Behind a window in the skirt of a robot's base sit four controls: main switch, charging socket, reset button and key switch. This part holds them.

- It stands on a flat deck with two M4 threads, 73 mm to each side of the middle and 20 mm inward from the part's outer face.
- The skirt's window is 156 mm wide and 54 mm high, its middle 44 mm above the deck. No gap may show through it.
- The skirt's roof is 89 mm above the deck.
- The skirt is round. Its inside lies 23 mm in front of the part's outer face in the middle, and 12 mm at the window's sides. Upright ribs inside it begin 90 mm to each side of the middle.
- Each control needs a 22.3 mm hole (IEC 60947-5-1) in a wall of 1 to 6 mm. Its collar is 30 mm across, and its barrel, 22 mm thick, reaches 30 mm inward.
- Load: 100 N of pull at the charging plug.
- Indoors; five a year.

A wall and a foot are all that this needs, so one sheet with one bend does it. I laser-cut 2 mm 5052-H32, which bends at an inside radius of 2 mm, and anodise it black because it shows through the window.

The wall is 176 mm wide and 76 mm high, so it covers the window by 10 mm at each side and 5 mm at the top, seen straight on. At the sides 2 mm would be too little: the window's sides stand 12 mm in front of the wall, so from about 10 degrees off straight a gap would show past its edge. At 176 mm its edges end 2 mm short of the skirt's ribs, which close the view. The top stays covered for anyone who looks down at it. The four holes lie in a row 44 mm up and 36 mm apart, which leaves 6 mm between collars for fingers.

The foot runs 30 mm inward, under the barrels. Its two 4.5 mm holes lie outside the row, so a key reaches the screws from above, past the outer barrels. A pull of 100 N at 44 mm bends the fold with 4.4 N m, and only the two screws hold the foot down. The charging socket sits 18 mm off the middle, so the nearer screw takes 91/146 of this, or 2.7 N m. From the screw to the bend the load spreads 16 mm inward, and 15 mm outward to the sheet's edge. Over those 31 mm it makes about 133 MPa, against a yield of about 190 MPa. A 160 mm sheet would have only 7 mm outside the screw, and so 23 mm to carry the load, which would make about 180 MPa, too close to the yield.

The part in CadQuery (millimetres):

```python
"""Rear panel."""

import cadquery as cq

PANEL_W = 176  # 10 past the skirt's window at each side, and 2 short of its ribs
PANEL_H = 76
PANEL_T = 2
PANEL_FOOT = 30
PANEL_SCREWS = [(-73, -20), (73, -20)]
PANEL_PITCH = 36
PANEL_HOLE_Z = 44
BARREL_D = 22
PANEL_PARTS = {piece: (k - 1.5) * PANEL_PITCH for k, piece in enumerate(("Main switch", "Charging socket", "Reset button", "Brake release switch"))}

# a bent sheet, with an inside radius of one thickness
panel = (
    cq.Workplane("YZ")  # outlines as seen from the robot's left: (y, z)
    .polyline([
        (-PANEL_FOOT, 0),
        (0, 0),
        (0, PANEL_H),
        (-PANEL_T, PANEL_H),
        (-PANEL_T, PANEL_T),
        (-PANEL_FOOT, PANEL_T),
    ])
    .close()
    .extrude(PANEL_W / 2, both=True)
    .edges(cq.selectors.NearestToPointSelector((0, -PANEL_T, PANEL_T)))
    .fillet(PANEL_T)
    .edges("|X and >Y and <Z")
    .fillet(2 * PANEL_T)
)

screws = cq.Workplane("XY").pushPoints(PANEL_SCREWS).circle(4.5 / 2).extrude(PANEL_T)
barrels = (
    cq.Workplane("XZ")
    .pushPoints([(x, PANEL_HOLE_Z) for x in PANEL_PARTS.values()])
    .circle((BARREL_D + 0.3) / 2)  # IEC 60947-5-1, 22 mm
    .extrude(PANEL_T)
)

result = panel.cut(screws).cut(barrels)
```
